The loose lead on the back of a solar module has to be held at one point, so that it does not flap in the wind or hang out during transport.

- The lead is round, 5.7 mm in diameter, and runs parallel to the backsheet.
- The backsheet is smooth polyester and must not be pierced.
- Datum: the point on the backsheet under the lead's axis. The frame's flange begins 24 mm to one side and hangs 29 mm behind the sheet.
- The lead is pushed in by hand from the side, after the clip is in place, and can be pulled out again on site.
- Its jacket must not be cut or sharply bent.
- -40 to +85 °C, outdoors.
- 500,000 a year.

Snapping a lead in and out needs a tough, springy plastic, so the clip is PA6, injection moulded with 1.2 mm walls.

A flat foot, part of a disc of 13 mm radius, is stuck to the backsheet with adhesive tape. From it a hook 20 mm long rises beside the lead and curls over it. The hook's inside is 5.6 mm across, a light grip on the 5.7 mm jacket.

The mouth at the side is 4.8 mm high. The lead has to force it by 0.9 mm, which keeps it in, and a flared lip guides it and spares the jacket.

Under the hook the foot is cut away over 20.6 mm, just more than the hook's length. The mould's core can then rise straight into the hook, with no slide. Two prongs remain, one beyond each end of the hook, and the lead rests on them. The whole clip stands 8 mm high.

The model, in FreeCAD:

```python
"""Lead clip. A self-adhesive foot with two prongs under the plus lead, and a hook that the lead snaps into from the side."""

import math

import FreeCAD as App
import Part
from FreeCAD import Vector

DRAFT = 1
CLIP_L = 20
CLIP_FOOT = 13
CLIP_WALL, CLIP_BORE, PRONG_L, PRONG_GAP = 1.2, 5.6, 5, 20.6
HOOK_END, FLARE_R, FLARE_L = 55, 1.8, 1.5  # the hook leaves a mouth of 4.8


def direction(angle):
    """The unit vector at an angle in the XZ plane."""
    return Vector(math.cos(math.radians(angle)), 0, math.sin(math.radians(angle)))


def hook_line(wall=0):
    """The inside of the clip's hook: up beside the cable, over it, and out in a flared lip. With a wall, its outside."""
    arch_r, flare_r = CLIP_BORE / 2 + wall, FLARE_R - wall
    arch = Vector(0, -CLIP_L / 2, CLIP_WALL + CLIP_BORE / 2)
    flare = arch + direction(HOOK_END) * (CLIP_BORE / 2 + FLARE_R)
    arch_start = arch + direction(180 - DRAFT) * arch_r
    arch_end = arch + direction(HOOK_END) * arch_r
    flare_end = flare + direction(-HOOK_END) * flare_r
    foot = arch_start - direction(90 - DRAFT) * CLIP_BORE
    tip = flare_end + direction(90 - HOOK_END) * FLARE_L
    edges = [
        Part.LineSegment(foot, arch_start).toShape(),
        Part.Arc(arch_start, arch + direction(90) * arch_r, arch_end).toShape(),
        Part.Arc(arch_end, flare + direction(-90) * flare_r, flare_end).toShape(),
        Part.LineSegment(flare_end, tip).toShape(),
    ]
    return edges, foot, tip


def hook_room():
    """All that lies under the hook, and the gap between the prongs."""
    line, foot, tip = hook_line()
    border = Part.makePolygon([tip, Vector(CLIP_FOOT, tip.y, tip.z), Vector(CLIP_FOOT, foot.y, foot.z), foot])
    room = Part.Face(Part.Wire(line + border.Edges)).extrude(Vector(0, CLIP_L, 0))
    gap = Part.makeBox(CLIP_FOOT, PRONG_GAP, CLIP_WALL, Vector(CLIP_WALL - CLIP_BORE / 2, -PRONG_GAP / 2, 0))
    return room.fuse(gap)


clip = Part.makeCylinder(CLIP_FOOT, CLIP_WALL)
clip = clip.cut(Part.makeBox(CLIP_FOOT, 2 * CLIP_FOOT, CLIP_WALL, Vector(PRONG_L, -CLIP_FOOT, 0)))

inside, inside_foot, inside_tip = hook_line()
outside, outside_foot, outside_tip = hook_line(CLIP_WALL)
lip = Part.LineSegment(inside_tip, outside_tip).toShape()
base = Part.LineSegment(outside_foot, inside_foot).toShape()
hook = Part.Face(Part.Wire(inside + [lip] + outside[::-1] + [base])).extrude(Vector(0, CLIP_L, 0))
below = Part.makeBox(2 * CLIP_FOOT, 2 * CLIP_FOOT, CLIP_BORE, Vector(-CLIP_FOOT, -CLIP_FOOT, -CLIP_BORE))
clip = clip.fuse(hook.cut(below)).removeSplitter()

result = clip.cut(hook_room()).removeSplitter()
Part.show(result)
```
